Two pressure hulls lie side by side on an underwater vehicle's keel plate. Each rests on two supports of this kind, so we need four.

A hull is an anodised aluminium tube of 170 mm diameter. Its axis runs 100 mm above the keel's top face, and the axes of the two hulls are 224 mm apart. At each end the tube thickens to a 192 mm flange, by a cone that meets the plain tube 33.1 mm from the end face. The support should use that cone to keep the hull from sliding. A metal strap will come over the hull and be pulled down onto the support; its shape and the keel's holes follow your design.

A loaded hull weighs 15 kg at most and may be hoisted at 2 g. All of it stands in sea water, where bare contact between the hull and other metal would start corrosion.

The hull's anodising must be neither scratched nor bridged by metal. I choose HDPE, which insulates, stays smooth and takes up hardly any water. The block is routed out of 30 mm plate and then drilled on edge, with no moulding.

It is 220 mm wide, which leaves 4 mm between neighbours. The seat is a plain 85 mm radius with 15 mm of material under it. The block is 52 mm high, so its top lies 48 mm below the hull's axis. The hull then rests in an arc of 2 x arccos(48/85) = 111 degrees, deep enough to centre it, and still lifts straight out.

Load hardly matters: 150 N on a seat of about 140 x 30 mm is 0.04 MPa.

Two 6.6 mm holes, 99 mm to each side, pass right through. One M6 bolt in each clamps strap, saddle and keel together. Set 33.2 mm from the hull's end, the flat outer face stands just inside the cone, so a pair locks the hull lengthwise.

The part in FreeCAD (millimetres):

```python
"""Saddle. Origin: on the hull's axis, in the middle of the block's thickness; y points up, z along the hull. HULL_Z is the axis's height over the underside of the keel plate, which is BASE_T thick."""

import FreeCAD as App
import Part
from FreeCAD import Vector

BASE_T = 8
CLEAR = {3: 3.4, 4: 4.5, 5: 5.5, 6: 6.6}  # clearance holes
HULL_Z = 108
HULL = dict(d=170, bore=160, length=460, flange=192, flange_l=20, seat=161, mouth=163.6, plate=14, spigot=22, recess=142,
            grooves=(5.5, 13), groove_w=4.8, groove_d=155.4, ring=152, cord=3.5, screw=5, screw_r=90.5, screws=6, tap=18.6, step=(170.8, 1.9))
SADDLE_W, SADDLE_H, SADDLE_T, SADDLE_BOLT_X = 220, 52, 30, 99
SADDLE_TOP = BASE_T + SADDLE_H - HULL_Z  # from the hull's axis

saddle = Part.makeBox(SADDLE_W, SADDLE_H, SADDLE_T, Vector(-SADDLE_W / 2, SADDLE_TOP - SADDLE_H, -SADDLE_T / 2))
saddle = saddle.cut(Part.makeCylinder(HULL["d"] / 2, SADDLE_T + 2, Vector(0, 0, -SADDLE_T / 2 - 1)))
for s in (-1, 1):
    hole = Part.makeCylinder(CLEAR[6] / 2, SADDLE_H + 2, Vector(s * SADDLE_BOLT_X, SADDLE_TOP + 1, 0), Vector(0, -1, 0))
    saddle = saddle.cut(hole)

result = saddle
Part.show(result)
```
